Turned by a handle, this screw climbs 50 mm out of a corkscrew's barrel and lifts a worm that holds a cork with 400 N; the torque is up to 2.5 N m. Heights are from the barrel's mouth, with the screw run down. The barrel has a 25.5 mm chamber up to 65.5 mm, then a left-hand thread to 84 mm: 16.5 mm core, 20.5 mm over the grooves, 6 mm pitch, 60 degree flanks. The bottle's lip reaches 9.9 mm. The handle's flat lies at 84 mm, with a socket 16 mm wide and deep above it, and a 4 mm pin enters at 92 mm, to 4 mm from the axis. A 3.4 mm shaft passes through. Its 9.8 mm coil carries a 7.5 mm ring with its top at 24.1 mm, which must rise 45.4 mm and stop. The whole corkscrew may weigh 100 g, and 20,000 a year are made for damp kitchens.

Weight rules out a steel screw, so I turn this from beech dowel, with the grain along the axis. The thread is 20 mm over flat crests and 16 mm at the roots, which leaves 0.5 mm of play for swelling.

The foot sits at 11.5 mm, clear of the lip. From there an 11 mm pocket runs 58 mm up and swallows the coil; its flat end stops the ring. The wall under the roots is 2.5 mm, and 2.5 N m twists it at 4 MPa. Above the pocket a 3.9 mm bore guides the shaft.

A 24.5 mm collar at the foot guides the screw in the chamber and meets its roof after 50 mm. The 5 mm relief above it gives the threading tool room to run out.

The tenon is 15.9 mm, because it has to pass up through the barrel's 16.5 mm core before the handle goes on. It stays bare for glue, and the thread is waxed.

CAD program (CadQuery, mm):

```python
"""Spindle: origin in its foot, 11.5 mm over the barrel's mouth when run down."""

import math
import cadquery as cq

DRILL_POINT = 118
PITCH = 6
THREAD_D = 20
THREAD_ROOT_D = 16
THREAD_ANGLE = 60
THREAD_FLAT = 2  # width at the bottom of the groove
THREAD_LEAD_IN = 1
THREAD_START = 2  # where the spindle's groove crosses +x, under its shoulder
BARREL_L = 84
FOOT_HEIGHT = 11.5  # over the mouth when run down, clear of the smallest lip
COLLAR_D, COLLAR_H = 24.5, 4  # upper stop, and guide in the chamber
COLLAR_CHAMFER = 1.3  # room for the threading tool
RELIEF_W = 5
RELIEF_D = THREAD_ROOT_D - 0.004  # just clear of the groove's bottom
GUIDE_D = 3.9
POCKET_D, POCKET_DEPTH, POCKET_LEAD_IN = 11, 58, 1  # takes the worm as it slides up; its flat end is the stop
TENON_D, TENON_L, TENON_CHAMFER = 15.9, 16, 0.5  # passes the barrel's thread, and stays bare for the glue
LOWER = dict(ball=29, span=75.5, neck=12.2, end=14.3, dome=1.5, blend=2.5)
LOWER_UNDERSIDE = 8  # flats, from the ball's centre
LOCK_L = 10
LOCK_HOLE = 3.9
LOCK_SUNK = 0.5
SHOULDER = BARREL_L - FOOT_HEIGHT


def slope(degrees):
    return math.tan(math.radians(degrees))


def thread_grooves(bottom_d, open_d, flat, top, length):
    """Turns of a left-hand groove that crosses +x at the height top and runs down for length."""
    wide = flat + abs(open_d - bottom_d) * slope(THREAD_ANGLE / 2)
    helix = cq.Wire.makeHelix(PITCH, PITCH, bottom_d / 2, lefthand=True)
    turn = (
        cq.Workplane("XZ")
        .polyline([(bottom_d / 2, -flat / 2), (open_d / 2, -wide / 2), (open_d / 2, wide / 2), (bottom_d / 2, flat / 2)])
        .close()
        .sweep(cq.Workplane(obj=helix), isFrenet=True)
    )
    return [turn.translate((0, 0, top - k * PITCH)) for k in range(math.ceil(length / PITCH) + 2)]


def pin_hole(d, from_y, depth, z=0):
    """A blind hole from the back, which ends in the drill's point."""
    end = from_y - depth
    return (
        cq.Workplane("XY", origin=(0, 0, z))
        .polyline([(0, from_y), (0, end - d / 2 / slope(DRILL_POINT / 2)), (d / 2, end), (d / 2, from_y)])
        .close()
        .revolve(360, (0, 0, 0), (0, 1, 0))
    )


thread_from, thread_top = COLLAR_H + RELIEF_W, SHOULDER - THREAD_START
spindle = (
    cq.Workplane("XY", origin=(0, 0, thread_from))
    .circle(THREAD_D / 2)
    .extrude(SHOULDER - thread_from)
    .faces(">Z")
    .edges()
    .chamfer(THREAD_LEAD_IN)
)
for groove in thread_grooves(THREAD_ROOT_D, THREAD_D + 1, THREAD_FLAT, thread_top, thread_top - thread_from):
    spindle = spindle.cut(groove)

tenon = (
    cq.Workplane("XY", origin=(0, 0, SHOULDER))
    .circle(TENON_D / 2)
    .extrude(TENON_L)
    .faces(">Z")
    .edges()
    .chamfer(TENON_CHAMFER)
)

# relief, stop collar and bores
relief = cq.Workplane("XY").circle(RELIEF_D / 2).extrude(thread_from)
collar = cq.Workplane("XY").circle(COLLAR_D / 2).extrude(COLLAR_H).faces(">Z").edges().chamfer(COLLAR_CHAMFER)
spindle = spindle.union(tenon).union(relief).union(collar)
spindle = spindle.cut(cq.Workplane("XY").circle(POCKET_D / 2).extrude(POCKET_DEPTH))
spindle = spindle.faces("<Z").edges(cq.selectors.RadiusNthSelector(0)).chamfer(POCKET_LEAD_IN)
spindle = spindle.cut(cq.Workplane("XY").circle(GUIDE_D / 2).extrude(SHOULDER + TENON_L + 1))
spindle = spindle.cut(pin_hole(LOCK_HOLE, LOWER["ball"] / 2, LOCK_SUNK + LOCK_L, SHOULDER + LOWER_UNDERSIDE))

result = spindle
```
